Design the hollow shaft that carries the turning head of an electric gripper and has the grip motor inside it. Heights are from the fixed body's lower face, upward.

- Outside, in order: bearing 30 x 42 x 7 from 2 to 9; gear, 30 mm bore, from 9 to 17.5, on a 3 mm wide, 6 mm long key centred at 12.75; spacer; bearing 25 x 37 x 7 from 20 to 27; M25 x 0.75 nut from 27 to 32, clamping all with 4 kN.
- The body's hole at the bottom is 33.6 mm; 1 mm wires must not get in.
- Inside: a 22 mm gearmotor, face at 8, shaft down, 12 mm pilot 2 high, four M2 on a 19 mm circle, on the x and y axes.
- Below: the head's back at −1, with a 14 mm bore, four M3 on a 25 mm circle midway between the motor's, and a 2.5 mm dowel at x 12, y 3.5. A bearing fills that bore from −2.5 down.

It turns at 360 rpm, with 1.5 N m peak and 150 N either way along the axis. We build 1,500 a year.

The motor sets the inside and the bearings set the outside, so little wall is left between them. That calls for 42CrMo4, turned with journals and bore in one holding, then ground on the journals and the spigot.

The bore is 22.2 mm. Under the 25 mm seat the wall is 1.4 mm, and at the thread's relief groove, 24 mm across, it is 0.9 mm. The nut's 4 kN over π/4 × (24² − 22.2²) = 65 mm² is 61 MPa there. The keyway is 1.8 mm deep and leaves 2.1 mm.

A 33 mm flange carries the lower bearing's inner ring and leaves a 0.3 mm gap in the body's hole. Below it a 13.98 mm spigot, 1.4 mm long, centres the head in the bore that also holds the small bearing, and ends 0.1 mm short of that bearing. The motor's screws go in from below with sunk heads, so that the head lies flat over them.

The model, in CadQuery:

```python
"""Spindle."""

import math
import cadquery as cq

EDGE = 0.3
LEAD = 0.5  # lead-in of seats and spigots
PITCH = {2: 0.4, 2.5: 0.45, 3: 0.5, 4: 0.7, 5: 0.8}
CLEAR = {2: 2.2, 2.5: 2.7, 3: 3.4}
SINK_D = {2: 4.2, 2.5: 4.8, 3: 5.8}
RUN_OUT = 2  # pitches of core hole under a thread
PIN_ROOM = 0.7  # drilled beyond a reamed depth
PRESS = 0.01  # reamed under size where an m6 dowel is pressed in


def on_circle(radius, count, start=0):
    return [(radius * math.cos(a), radius * math.sin(a)) for a in (math.radians(start + 360 * k / count) for k in range(count))]


SMALL_DOWEL = (2.5, 6)
BEARING_B = 7
LOWER_BEARING, UPPER_BEARING = (30, 42, BEARING_B), (25, 37, BEARING_B)  # 61806 and 61805
LOWER_Z, UPPER_Z = 2, 20
FLANGE_D, HEAD_GAP = 33, 1
SEAT_END = 17  # where the spindle steps down to the upper bearing
KEY_W = 3
KEY_L = 6
KEY_IN_SHAFT = 1.8
KEY_Z = 12.75
NUT_Z = UPPER_Z + BEARING_B
NUT_H = 5
RELIEF_D, RELIEF_Z, RELIEF_W = 24, NUT_Z - 0.4, 1.3
SPINDLE_TOP, SPINDLE_BORE, SPINDLE_FLOOR = NUT_Z + NUT_H + LEAD, 22.2, 8
PINION_BEARING = (7, 14, 3.5)  # 618/7; it shares the head's bore with the spindle's spigot
SPIGOT_D, SPIGOT_H, SPINDLE_THROAT = PINION_BEARING[1], 1.4, 11.4
SLIP = 0.02  # play of a located fit
GRIP_MOTOR = dict(d=22, gearbox=24, motor=20, brake=10, ratio=128, pilot=12, shaft=4, flat=3.5, out=16, seat=8, m=2, holes=on_circle(9.5, 4))
PILOT_H = 2
GRIP_MOTOR_SINK = 2.5
HEAD_SCREWS = on_circle(12.5, 4, 45)
HEAD_THREAD = 5
HEAD_DOWEL = (12, 3.5)


def sink(body, places, d, depth):
    return body.cut(places.circle(d / 2).extrude(depth))


def core_depth(m, depth):
    return depth + RUN_OUT * PITCH[m]


def tapped(body, places, m, depth):
    body = sink(body, places, m, depth)
    return sink(body, places, m - PITCH[m], core_depth(m, depth))


def dowel_hole(body, places, d, depth):
    body = sink(body, places, d, depth)
    return sink(body, places, round(d - 0.2, 1), depth + PIN_ROOM)


def screw_seat(body, places, m, head_depth, through):
    body = sink(body, places, SINK_D[m], head_depth)
    return sink(body, places, CLEAR[m], through)


def below(z, points):
    """Places on a face that looks down."""
    return cq.Workplane("XY", origin=(0, 0, z)).pushPoints(points)


def turned(*points):
    """Round piece from the (diameter, z) corners of its half section."""
    section = cq.Workplane("XZ").polyline([(d / 2, z) for d, z in points]).close()
    return section.revolve(360, (0, 0, 0), (0, 1, 0))


def spindle_outside():
    """(diameter, z) from the tail to the nose."""
    lower, upper, nose = LOWER_BEARING[0], UPPER_BEARING[0], -HEAD_GAP
    return [(upper - 2 * LEAD, SPINDLE_TOP), (upper, SPINDLE_TOP - LEAD), (upper, SEAT_END), (lower - 2 * LEAD, SEAT_END), (lower, SEAT_END - LEAD), (lower, LOWER_Z),
            (FLANGE_D, LOWER_Z), (FLANGE_D, nose), (SPIGOT_D - SLIP, nose), (SPIGOT_D - SLIP, nose - SPIGOT_H + EDGE), (SPIGOT_D - SLIP - 2 * EDGE, nose - SPIGOT_H)]


def spindle_inside():
    pilot, seat = GRIP_MOTOR["pilot"] + SLIP, SPINDLE_FLOOR - PILOT_H - LEAD
    return [(SPINDLE_BORE + 2 * EDGE, SPINDLE_TOP), (SPINDLE_BORE, SPINDLE_TOP - EDGE), (SPINDLE_BORE, SPINDLE_FLOOR), (pilot + 2 * EDGE, SPINDLE_FLOOR),
            (pilot, SPINDLE_FLOOR - EDGE), (pilot, seat), (SPINDLE_THROAT, seat), (SPINDLE_THROAT, -HEAD_GAP - SPIGOT_H)]


spindle = turned(*spindle_outside(), *reversed(spindle_inside()))
spindle = spindle.cut(turned((RELIEF_D, RELIEF_Z), (FLANGE_D, RELIEF_Z), (FLANGE_D, RELIEF_Z + RELIEF_W), (RELIEF_D, RELIEF_Z + RELIEF_W)))
keyway = cq.Workplane("YZ", origin=(LOWER_BEARING[0] / 2, 0, KEY_Z)).slot2D(KEY_L, KEY_W, 90).extrude(-KEY_IN_SHAFT)
spindle = spindle.cut(keyway)
spindle = screw_seat(spindle, below(-HEAD_GAP, GRIP_MOTOR["holes"]), 2, GRIP_MOTOR_SINK, SPINDLE_FLOOR + HEAD_GAP)
spindle = tapped(spindle, below(-HEAD_GAP, HEAD_SCREWS), 3, HEAD_THREAD)
spindle = dowel_hole(spindle, below(-HEAD_GAP, [HEAD_DOWEL]), SMALL_DOWEL[0] - PRESS, SMALL_DOWEL[1] / 2 + LEAD)

result = spindle
```
